We need the tyre for the driven wheels of a robotic lawn mower, 60,000 a year. Rolling diameter is 200 mm. Measure from the wheel's middle plane, outward positive.

The rigid plastic rim is 177 mm across and runs from -14.5 to +15 mm; its edges are about 2.2 mm thick. Six slots, 6 mm wide and 60 degrees apart, run through the rim from +5 mm to its open outer edge. A wheel cover 162 mm across fills the outer side from +11 to +19 mm and must stay free.

The motor can put 5 N m on the wheel, and about 30 N rests on it. It works on wet grass, soil and slopes, in sun and rain. It must neither creep round the rim nor walk off it sideways, and it goes on without glue.

Grip without glue decides the shape. I mould the tyre in TPE, with a bore 2% smaller than the rim so that it sits stretched. An outer lip and six hooks on the inner side hold the rim's 29.5 mm width between them. The hooks are short separate pieces, so they strip off the mould's core.

Friction alone shouldn't carry the torque. Six keys, 5.8 mm wide, enter the rim's slots: 5 N m at 88 mm radius is 57 N, under 10 N a key.

For soil I raise lugs 7 mm above the tread, 20 on each side. The two rows are offset by 9 degrees, so a new lug lands every 16 mm of travel. The mould parts between the rows. The lip's bore is 163 mm as moulded. That alone leaves 0.5 mm round the wheel cover, and the stretch opens it to about 2 mm.

The stretch lifts the tread as well. The bore grows by 1.8 mm in radius and the wall thins by about 0.1 mm, so a tyre moulded 200 mm across its lugs would measure about 203 mm on the rim. That is 3 mm over the rolling diameter asked for. So I mould tread and lug tips 1.7 mm lower, at radii of 91.3 and 98.3 mm; the lugs stay 7 mm high. The tyre leaves the mould 196.6 mm across its lugs and measures 200 mm on the rim.

CAD program (build123d, mm):

```python
"""Tyre."""

import math
import multiprocessing
from build123d import *

WALL = 2.5
CORNER, ROOT = WALL / 2, WALL / 4  # radii inside the mouldings' corners, and at the roots of their ribs
WHEEL_R = 100
WHEEL_W = 36
CUT_HEIGHT = 30
CUT_LOW = 20
CUT_HIGH = 60
FACE_R, RIM_R, TREAD_R, LUGS = 81, 88.5, 93, 20
RIM_SPAN = (-14.5, 15)
TYRE_HOOK = (2.5, 7)
CUP_R, CUP_LENGTH, CUP_OVER_CUT, KEY_SPAN, KEY_W, CABLE_U, PLUG_WINDOW = 40, 130, 26, (8, 64), 4, 63.5, (13, 15)
LEAD, STARTS, TOOTH, FIRST_TOOTH, TEETH = 42, 6, (2.5, 2, 4.9), 77.5, 7  # tooth: depth, crest, root
TUBE_TOP = 154
TUBE_R = 43
DRUM_TOP, LUG_Z, LUG_SPAN, DRUM_HEX = 219.5, 162, 50, 24
CUTTER_SCREW_R = 19
DIAL_FLOOR = 224
DIAL_Z = 226
DIAL_R = 47.5
DIAL_TOP = 244
DIAL_SWEEP, DIAL_AT = (CUT_HIGH - CUT_LOW) / LEAD * 360, (CUT_HEIGHT - CUT_LOW) / LEAD * 360
DIAL_STOP = (360 - DIAL_SWEEP) / 2  # width of the dial's tab and of its stop, degrees
POINTER = 180 - DIAL_STOP - DIAL_AT
HATCH_X = (133.7, 142.3)
HATCH_HALF = (58, 39)
HATCH_HINGE = (138.8, -64)
HATCH_KNUCKLE = 13
HATCH_WALL = 2.4
HATCH_RIB, HATCH_RIBS, HATCH_RIB_PITCH = 1.8, (7, 3), (9, 28)  # ribs along and across the hatch keep it flat on its seal
HATCH_PAD = (50, 20, 8)
HATCH_PAD_Z = -14
PAD_LAND = 0.4


def tan(degrees):
    return math.tan(math.radians(degrees))


def polar(r, degrees):
    return r * math.cos(math.radians(degrees)), r * math.sin(math.radians(degrees))


def cut(*tools):
    add(list(tools), mode=Mode.SUBTRACT)


def along_y(x=0, z=0, side=1):
    """A place whose own z runs outward on that side, and whose own x along +x."""
    return Plane((x, 0, z), x_dir=(1, 0, 0), z_dir=(0, side, 0)).location


def rod(d, z0, z1, at=(0, 0), draft=0):
    """A round of diameter d at z0 that narrows toward z1 by the draft."""
    base, h = Plane((*at, z0), z_dir=(0, 0, z1 - z0)), abs(z1 - z0)
    return Solid.make_cone(d / 2, d / 2 - h * tan(draft), h, base) if draft else Solid.make_cylinder(d / 2, h, base)


def slab(x0, x1, y0, y1, z0, z1, r=0, draft=0):
    """A block with these sizes and corner radius at z0, that narrows toward z1 by the draft."""
    with BuildPart() as block:
        for z, less in ((z0, 0), (z1, abs(z1 - z0) * tan(draft))):
            with BuildSketch(Plane.XY.offset(z)), Locations(((x0 + x1) / 2, (y0 + y1) / 2)):
                w, h = abs(x1 - x0) - 2 * less, abs(y1 - y0) - 2 * less
                RectangleRounded(w, h, max(r - less, 0.3)) if r else Rectangle(w, h)
        loft(ruled=True)
    return block.part.solid()


def flat(points, z=0):
    return Wire.make_polygon([(x, y, z) for x, y in points])


def moved_in(points, by):
    """An open line moved to its left by a distance."""
    ways = [(Vector(*b) - Vector(*a)).normalized() for a, b in zip(points, points[1:])]
    lefts = [Vector(-w.Y, w.X) for w in (ways[0], *ways, ways[-1])]
    shifts = [(a + b) * (by / (1 + a.dot(b))) for a, b in zip(lefts, lefts[1:])]
    return [(x + s.X, y + s.Y) for (x, y), s in zip(points, shifts)]


def prism(points, z0, z1, draft=0):
    """A polygon (anticlockwise) at z0 that narrows toward z1 by the draft."""
    top = moved_in([points[-1], *points, points[0]], abs(z1 - z0) * tan(draft))[1:-1]
    return Solid.make_loft([flat(points, z0), flat(top, z1)], ruled=True)


def hexagon(across, z0, z1, draft=0, r=0):
    body = prism([polar(across / math.sqrt(3), 60 * k) for k in range(6)], z0, z1, draft)
    return body.fillet(r, [edge for edge in body.edges() if abs((edge % 0).Z) > 0.5]) if r else body


def turned(profile, r=0):
    """A profile of (radius, z) points revolved about z, with a rounding radius as a third item where a corner is round."""
    with BuildPart() as body:
        with BuildSketch(Plane.XZ) as section:
            with BuildLine():
                Polyline([p[:2] for p in profile], close=True)
            make_face()
            for x, z, radius in (p for p in profile if len(p) > 2):
                fillet(section.vertices().sort_by_distance((x, z, 0))[0], radius)
        revolve(axis=Axis.Z)
    return body.part.solid()


def across(points, y0, y1):
    """A side profile of (x, z) points, with a radius as a third item where a corner is round, drawn from y0 to y1."""
    with BuildPart() as body:
        with BuildSketch(Plane.XZ.offset(-y0)) as section:
            with BuildLine():
                Polyline([p[:2] for p in points], close=True)
            make_face()
            for x, z, radius in (p for p in points if len(p) > 2):
                fillet(section.vertices().sort_by_distance((x, z, 0))[0], radius)
        extrude(amount=y1 - y0, dir=(0, 1, 0))
    return body.part.solid()


def rounded(body, r, *ends):
    """A body with the edges of its ends rounded: 0 is its lowest face, -1 its highest."""
    faces = body.faces().sort_by(Axis.Z)
    return body.fillet(r, [edge for end in ends for edge in faces[end].edges()])


def rib(half, root, tip, y0, y1, draft=0.6):
    """A rib along y that stands on a wall at z = root, with round roots."""
    way, narrow = math.copysign(1, tip - root), half - abs(tip - root) * tan(draft)
    side = [(half + 1, root - way), (half + 1, root), (half, root, ROOT), (narrow, tip)]
    return across(side + [(-x, *rest) for x, *rest in side[::-1]], y0, y1)


def seams(part):
    """The edges along which the last feature of a part meets what was there before."""
    return part.edges(Select.NEW)


def spread(a, b, count):
    return [a + (b - a) * k / (count - 1) for k in range(count)]


def curve(points):
    return Edge.make_spline([Vector(*p) for p in points], parameters=list(range(len(points))))


def band(rails):
    """A solid whose sides are ruled from each rail (a list of points) to the next, with flat ends."""
    lines = [curve(rail) for rail in rails]
    sides = [Face.make_surface_from_curves(a, b) for a, b in zip(lines, [*lines[1:], lines[0]])]
    ends = [Face(Wire.make_polygon([rail[k] for rail in rails])) for k in (0, -1)]
    return Solid(Shell([*sides, *ends])).fix()


def make_tyre():
    """Its outer lip and six hooks on the inner side grip the rim between them, and six keys drive it."""
    half, bore, (inner, outer) = WHEEL_W / 2, 0.98 * RIM_R, RIM_SPAN  # stretched 2 % onto the rim
    tread, tip = TREAD_R - 1.7, WHEEL_R - 1.7  # as moulded; the stretch lifts both by 1.7
    with BuildPart() as tyre:
        add(turned([(bore, -half + 1), (tread - 0.5, -half + 1), (tread, 0), (tread - 0.5, half, 1.5), (FACE_R + 0.5, half), (FACE_R + 0.5, outer), (bore, outer)]))
        for side, turn in ((1, 0), (-1, 180 / LUGS)):
            with PolarLocations(0, LUGS, turn):
                add(prism([(tread - 2, -4), (tip, -2.4), (tip, 2.4), (tread - 2, 4)], 0, side * (half - 1.5), 2))
        with PolarLocations(0, 2 * LUGS):  # ribs on the side wall
            add(slab(FACE_R + 2.5, tread - 2.5, -2, 2, half, half + 0.8, 0, 15))
        with PolarLocations(0, 6):
            add(slab(RIM_R - 3, RIM_R + 1, -2.9, 2.9, 5.2, 16))
        reach, width = TYRE_HOOK
        with PolarLocations(0, 6, 30):
            add(across([(bore - reach, inner), (bore - reach, inner - 1.2), (bore - 0.5, -half + 1), (bore + 2, -half + 1), (bore + 2, inner)], -width / 2, width / 2))
    return tyre.part


def sector(r0, r1, degrees, z0, z1, middle=0):
    return Rot(0, 0, middle - degrees / 2) * Solid.revolve(Face(Wire.make_polygon([(r0, 0, z0), (r1, 0, z0), (r1, 0, z1), (r0, 0, z1)])), degrees, Axis.Z)


def dial_form(depth):
    spoke = slab(10 + depth, DIAL_R - 1 - depth, -10.5 + depth, 10.5 - depth, DIAL_Z + 1 - depth, DIAL_TOP - 1.5 - depth, 4.5 if depth else 3, 10)
    with BuildPart() as form:
        add(rod(46 - 2.4 * depth, DIAL_Z + 3 - depth, DIAL_TOP - 4 - depth, draft=33))  # collar of the hub
        with PolarLocations(0, 3):
            add(rounded(spoke, CORNER, -1) if depth else spoke)
        add(rod(2 * DIAL_R - 3 * depth, DIAL_Z - depth, DIAL_Z + 4 - depth, draft=1))
        if not depth:
            fillet(seams(form), CORNER)
    return form.part


def make_dial():
    with BuildPart() as dial:
        add(dial_form(0))
        add(rod(2 * DIAL_R + 6, DIAL_Z, DIAL_Z + 2))
        add(sector(DIAL_R, DIAL_R + 7, DIAL_STOP, DIAL_Z, DIAL_Z + 2))
        add(turned([(0, DIAL_Z), (16, DIAL_Z), (15.7, DIAL_TOP, 1.5), (0, DIAL_TOP)]))
        cut(dial_form(2.3) - hexagon(DRUM_HEX + 5, DIAL_TOP, DIAL_Z - 3, 0.6))
        cut(rounded(hexagon(DRUM_HEX + 0.3, DIAL_Z, DIAL_TOP - 2.3, 0.5, 2), CORNER, -1))
        cut(prism([(29, -3.5), (37, 0), (29, 3.5)], DIAL_TOP - 1.9, DIAL_TOP))  # pointer
    return dial.part


def hatch_pin_hole(d):
    return Plane((HATCH_HINGE[1], 0, HATCH_HINGE[0]), z_dir=(0, 1, 0)) * rod(d, -20, 20)


def knuckle(y0, y1, root, reach):
    """A lug round the hatch's pin, joined to a face at root."""
    z, x = HATCH_HINGE
    return across([(x - 3.6, root), (x + reach, root), (x + reach, z + 3.2, 0.5), (x - 3.4, z + 3.2, 3)], y0 - 1, y1 + 1) & slab(x - 9, x + 20, y0, y1, root, z + 4, 0, 0.6)


def make_hatch():
    (z0, z1), (w, h) = HATCH_X, HATCH_HALF
    with BuildPart() as hatch:
        add(slab(-w, w, -h, h, z0, z1, 6, 2))
        cut(rounded(slab(-w + 2.6, w - 2.6, -h + 2.6, h - 2.6, z0 + HATCH_WALL, z1, 3.5, -2), CORNER, 0))
        for turn, reach, count, pitch in zip((90, 0), (w - 1, h - 1), HATCH_RIBS, HATCH_RIB_PITCH):
            web = rib(HATCH_RIB / 2, z0 + HATCH_WALL, z1, -reach, reach)
            with Locations(Rot(0, 0, turn)), GridLocations(pitch, 0, count, 1):
                add(web)
        add(Pos(0, HATCH_PAD_Z) * slab(-HATCH_PAD[0] / 2 - 1, HATCH_PAD[0] / 2 + 1, -HATCH_PAD[1] / 2 - 1, HATCH_PAD[1] / 2 + 1, z0, z0 - PAD_LAND, 4, 20))  # land for the pad
        for side in (-1, 1):
            add(knuckle(*sorted((side * (HATCH_KNUCKLE - 5), side * HATCH_KNUCKLE)), z0, 7.5) & slab(-80, 0, -20, 20, z0, z1))
        cut(hatch_pin_hole(3.25))
    return hatch.part


def helical(section, a0, a1):
    """A section of (radius, z) points, carried from one angle to the other on the height thread's right-hand helix; z holds midway."""
    return band([[(*polar(r, a), z + LEAD * (a - (a0 + a1) / 2) / 360) for a in spread(a0, a1, 13)] for r, z in section])


def tooth(root_r, way, z):
    """The thread's section, sunk 1 into the wall at root_r; way: 1 outward, -1 inward."""
    depth, crest, root = TOOTH
    sunk = root / 2 + (root - crest) / 2 / depth
    return [(root_r - way, z - sunk), (root_r + way * depth, z - crest / 2), (root_r + way * depth, z + crest / 2), (root_r - way, z + sunk)]


def plug_window(grow=0):
    """The motor's plugs pass it."""
    w, h = (size / 2 + grow for size in PLUG_WINDOW)
    return along_y(0, CABLE_U) * slab(-w, w, -h, h, 30, 45, 2)


def make_motor_cup():
    with BuildPart() as cup:
        add(turned([(12.6, 0), (CUP_R, 0, 1), (CUP_R, CUP_LENGTH), (CUP_R - 2, CUP_LENGTH), (CUP_R - 3.1, 3, 1.5), (12.6, 3)]))
        # six starts, left open at the mould's parting
        turn = helical(tooth(CUP_R, 1, FIRST_TOOTH), 10, 170) & along_y() * slab(-37.3, 37.3, -150, 0, 10, 50, 0, 1)
        with PolarLocations(0, 2), Locations(*((0, 0, k * LEAD / STARTS) for k in range(TEETH))):
            add(turn)
        split(bisect_by=Plane.XY.offset(CUP_LENGTH), keep=Keep.BOTTOM)
        with PolarLocations(0, 2):
            add(slab(CUP_R - 1, TUBE_R - 0.5, -KEY_W / 2, KEY_W / 2, *KEY_SPAN))
        cut(plug_window())
        with PolarLocations(CUTTER_SCREW_R, 4, 45):
            Hole(2.25)
    return cup.part


def lug_angle():
    """Where a lug of the drum stands when the cup's thread hangs on it at the height that is set."""
    pitch, gap = LEAD / STARTS, (TOOTH[1] + TOOTH[2]) / 2 - 0.1
    return 90 + (LUG_Z + gap - CUT_HEIGHT - CUP_OVER_CUT - FIRST_TOOTH) % pitch * 360 / LEAD


def lug_window():
    """The room above a lug of the drum, through which the mould reaches it."""
    section = [(30, 0, LUG_Z - 3), (TUBE_R + 0.25, 0, LUG_Z - 3), (TUBE_R + 1, 0, DRUM_TOP + 1), (29, 0, DRUM_TOP + 1)]
    wedge = prism([(0, 0), polar(60, -LUG_SPAN / 2 - 1), polar(60, LUG_SPAN / 2 + 1)], LUG_Z - 4, DRUM_TOP + 2, -3)
    return Rot(0, 0, -45) * Solid.revolve(Face(Wire.make_polygon(section)), 90, Axis.Z) & wedge


def make_height_drum():
    """Own z is the mower's; own x lies under the dial's pointer."""
    r, ceiling = TUBE_R + 0.3, DRUM_TOP - WALL
    with BuildPart() as drum:
        add(turned([(r, TUBE_TOP), (r + 2.5, TUBE_TOP), (r + 2.6, TUBE_TOP - 1.5), (r + 4.6, TUBE_TOP - 1.5), (r + 4.4, TUBE_TOP + 1.5), (r + 2.9, TUBE_TOP + 3), (r + 2.1, DRUM_TOP, 1),
                    (0, DRUM_TOP), (0, ceiling), (r - 0.65, ceiling, CORNER)]))
        with PolarLocations(0, 24):
            add(slab(r + 1.2, r + 4.2, -1, 1, TUBE_TOP + 1, DRUM_TOP - 8, 0, 0.5))
        add(rounded(hexagon(DRUM_HEX, DRUM_TOP - 1, DIAL_TOP - 5, 0.5, 2), 1, -1))
        fillet(seams(drum), CORNER)
        add(rod(40, DRUM_TOP - 1, DIAL_FLOOR - WALL - 0.3) - rod(36.4, DRUM_TOP - 1, DIAL_FLOOR))  # thrust ring under the cover
        cut(rounded(hexagon(DRUM_HEX - 4.6, ceiling, DIAL_TOP - 7.3, 0.5, 2), CORNER, -1))
        with PolarLocations(0, 3, lug_angle() - POINTER):  # three lugs
            cut(lug_window())
            add(helical(tooth(r - 0.5, -1, LUG_Z), -LUG_SPAN / 2, LUG_SPAN / 2))
    return drum.part


def begun(make):
    """Starts a large piece on a processor of its own, where the system can; what it returns gives the piece."""
    if "fork" not in multiprocessing.get_all_start_methods() or multiprocessing.current_process().daemon:
        return make
    inlet, outlet = multiprocessing.Pipe(duplex=False)
    multiprocessing.get_context("fork").Process(target=lambda: outlet.send(make()), daemon=True).start()
    outlet.close()
    return inlet.recv


make_motor_cup, make_height_drum, make_dial, make_tyre, make_hatch = map(begun, (make_motor_cup, make_height_drum, make_dial, make_tyre, make_hatch))

result = make_tyre()
```
